A field robot's wheel hub needs a brake disc that survives mud, rain and washing.

- The caliper takes a disc 210 mm in diameter and 3.5 mm thick. Its pads sweep from about 71 mm radius to the rim.
- Hub: centring spigot 75.95 mm. Eight lobes of 9.5 mm radius on a 100 mm circle form the seat.
- Every second lobe holds an M8 screw; through the other four pass M12 wheel bolts, which must not touch the disc.
- Braking torque: 300 N m, either direction.
- Keep it light, and let air and dirt through.
- 200 a year.

Wet ground rules out plain steel, and pads need a hard face. Stainless 420 can be hardened and resists rust. The shape is flat and full of openings, which suits the laser; hardening between plates and grinding both faces follow.

The 76 mm bore fits the spigot with 0.05 mm of play. Laser and hardening can't hold that, so the bore is cut 0.4 mm under size and ground to 76 H7 after hardening. Lobes of 10.5 mm radius cover those of the hub, with four 8.5 mm holes for the screws and four of 13 mm that clear the wheel bolts.

Sixteen straight spokes, 7 mm wide, join the inner ring to the friction band. They run 29.5 mm off the axis, in pairs that meet at the band, so torque pulls or pushes along them: 300 N m/(16 × 29.5 mm) is 640 N each, or 26 MPa. The caliper grips one side only, so its 300 N m/88 mm = 3.4 kN also pushes the whole band sideways. Sixteen spokes that point all ways share this like eight in line, which adds up to 430 N: the most loaded carry about 1070 N, or 44 MPa, still little for hardened 420. The eight windows and eight triangles between them save weight and let dirt fall through.

The band runs from 141 to 210 mm in diameter. Its 32 drop-shaped slots, between 82 and 100.5 mm radius, let air through where the pads rub.

CAD program (CadQuery, mm):

```python
"""Brake disc."""

from math import asin, atan2, cos, degrees, hypot, radians, sin, sqrt, tan
import cadquery as cq

BOLT_CIRCLE = 100
BOLTS = 4
DISC_SCREW_ANGLE = 45
LOBES = 2 * BOLTS
SPIGOT_D = 76
DISC_D, DISC_T = 210, 3.5
DROPS, DROP_OUTER, DROP_OUTER_R, DROP_INNER, DROP_INNER_R, DROP_LEAN = 32, 97, 3.5, 84.5, 2.5, 3
BAND_D, DISC_LOBE_R, SPOKE_OUTSIDE, SPOKE_INSIDE, WINDOW_R, TRIANGLE_R = 141, 10.5, 33, 26, 2, 3
TRIANGLE_BASE, DISC_SCREW_HOLE, DISC_BOLT_HOLE = 48, 8.5, 13


def polar(radius, angle, center=(0, 0)):
    return center[0] + radius * cos(radians(angle)), center[1] + radius * sin(radians(angle))


def drop_slot():
    """A cooling slot of the friction band, wide end outward."""
    outer, inner = (DROP_OUTER, 0), polar(DROP_INNER, -DROP_LEAN)
    dx, dy = outer[0] - inner[0], outer[1] - inner[1]
    along = degrees(atan2(dy, dx))
    flare = 90 + degrees(asin((DROP_OUTER_R - DROP_INNER_R) / hypot(dx, dy)))
    left, right = along + flare, along - flare
    return (
        cq.Workplane("XY")
        .moveTo(*polar(DROP_OUTER_R, right, outer))
        .threePointArc(polar(DROP_OUTER_R, along, outer), polar(DROP_OUTER_R, left, outer))
        .lineTo(*polar(DROP_INNER_R, left, inner))
        .threePointArc(polar(DROP_INNER_R, along + 180, inner), polar(DROP_INNER_R, right, inner))
        .close()
        .extrude(DISC_T)
    )


def disc_window():
    """The opening between the friction band, two spokes and a bolt lobe."""
    return (
        cq.Workplane("XY")
        .rect(BAND_D, BAND_D, centered=False)
        .extrude(DISC_T)
        .rotate((0, 0, 0), (0, 0, 1), -45)
        .translate((SPOKE_OUTSIDE * sqrt(2), 0, 0))
        .intersect(cq.Workplane("XY").circle(BAND_D / 2).extrude(DISC_T))
        .cut(cq.Workplane("XY").center(BOLT_CIRCLE / 2, 0).circle(DISC_LOBE_R).extrude(DISC_T))
        .edges("|Z")
        .filter(lambda e: abs(e.Center().y) > 1)
        .fillet(WINDOW_R)
    )


def disc_triangle():
    """The opening between two spokes that meet at the band."""
    apex = SPOKE_INSIDE / sin(radians(180 / LOBES))
    half = (apex - TRIANGLE_BASE) * tan(radians(180 / LOBES))
    return (
        cq.Workplane("XY")
        .polyline([(TRIANGLE_BASE, -half), (apex, 0), (TRIANGLE_BASE, half)])
        .close()
        .extrude(DISC_T)
        .edges("|Z")
        .fillet(TRIANGLE_R)
    )


def ring(body, count, start=0):
    """Copies of a body turned about the disc axis."""
    return (
        cq.Workplane("XY")
        .polarArray(0, start, 360, count)
        .eachpoint(lambda loc: body.val().moved(loc))
    )


drop, window, triangle = drop_slot(), disc_window(), disc_triangle()
result = (
    cq.Workplane("XY")
    .circle(DISC_D / 2)
    .circle(SPIGOT_D / 2)
    .polarArray(BOLT_CIRCLE / 2, 0, 360, BOLTS)
    .circle(DISC_BOLT_HOLE / 2)
    .polarArray(BOLT_CIRCLE / 2, DISC_SCREW_ANGLE, 360, BOLTS)
    .circle(DISC_SCREW_HOLE / 2)
    .extrude(DISC_T)
    .cut(ring(drop, DROPS))
    .cut(ring(window, LOBES))
    .cut(ring(triangle, LOBES, 180 / LOBES))
)
```
